A rotor core, 92 mm across, carries eight rows of magnets, 45° apart. They fill radius 46 to 49.5. Each row is 70 mm long on a core of 72.8. Every second row has to lie against one end of the rotor, and the rows between against the other.

Design the plate that does this at both ends, one turned 45° to the other. Take the core's end face as zero. The shaft seat is 45.06 mm and the plate is pressed onto it. Eight 4 mm holes at radius 34, in line with the rows, must stay open for stacking pins and balancing putty. The plate must not lead flux from pole to pole. The rotor passes through a 101 mm bore at assembly and runs at 3,000 rpm. Stand no more than 2 mm out from the core's end. 24,000 a year.

Ordinary steel across the magnets' ends would short their flux, so the plate is stainless 304, 1 mm thick. One progressive die pierces, bends and blanks it.

The spare length is 72.8 − 70 = 2.8 mm. Four fingers, one for every second row, stand up by exactly that and push their rows to the far end. The other four rows rest on the flat rim. As the second plate is turned by one pole, the same part serves both ends.

The fingers are 12 mm wide and lie from radius 47.3 to 48.3, inside the magnets' thickness, so they meet the end faces squarely. Notches 2 mm wide beside each finger let it bend without tearing the rim. The outside is 98 mm: it backs nearly the whole magnet, and clears the stator bore by 1.5 mm all round.

The part in CadQuery (millimetres):

```python
"""Rotor end plate. A finger for every second row pushes that row against the other plate."""

import cadquery as cq

SHEET = 0.35
SHEETS = 208
IRON_L = SHEETS * SHEET
POLES = 8
CORE_BORE = 45
CORE_HOLE_D, CORE_HOLE_R = 4, 34
TILE_L = 17.5
TILES = 4
STAGGER, FINGERS = IRON_L - TILES * TILE_L, POLES // 2
PLATE_D, PLATE_T, PLATE_BEND, FINGER_R, FINGER_W, FINGER_RELIEF = 98, 1, 1, 47.3, 12, 2
FINGER_ROOT = FINGER_R - PLATE_BEND - 1.5

outer, bend = FINGER_R + PLATE_T, PLATE_BEND
finger = (
    cq.Workplane("XZ")
    .moveTo(FINGER_ROOT, -PLATE_T)
    .lineTo(outer - bend - PLATE_T, -PLATE_T)
    .tangentArcPoint((outer, bend), relative=False)
    .lineTo(outer, STAGGER)
    .lineTo(FINGER_R, STAGGER)
    .lineTo(FINGER_R, bend)
    .tangentArcPoint((FINGER_R - bend, 0), relative=False)
    .lineTo(FINGER_ROOT, 0)
    .close()
    .extrude(FINGER_W / 2, both=True)
)
plate = (
    cq.Workplane("XY")
    .circle(PLATE_D / 2)
    .circle(CORE_BORE / 2)
    .polarArray(CORE_HOLE_R, 0, 360, POLES)
    .circle(CORE_HOLE_D / 2)
    .extrude(-PLATE_T)
)
plate = plate.cut(
    cq.Workplane("XY")
    .polarArray(FINGER_ROOT + 5, 0, 360, FINGERS)
    .rect(10, FINGER_W + 2 * FINGER_RELIEF)
    .extrude(-PLATE_T)
)
for i in range(FINGERS):
    plate = plate.union(finger.rotate((0, 0, 0), (0, 0, 1), i * 360 / FINGERS))

result = plate
```
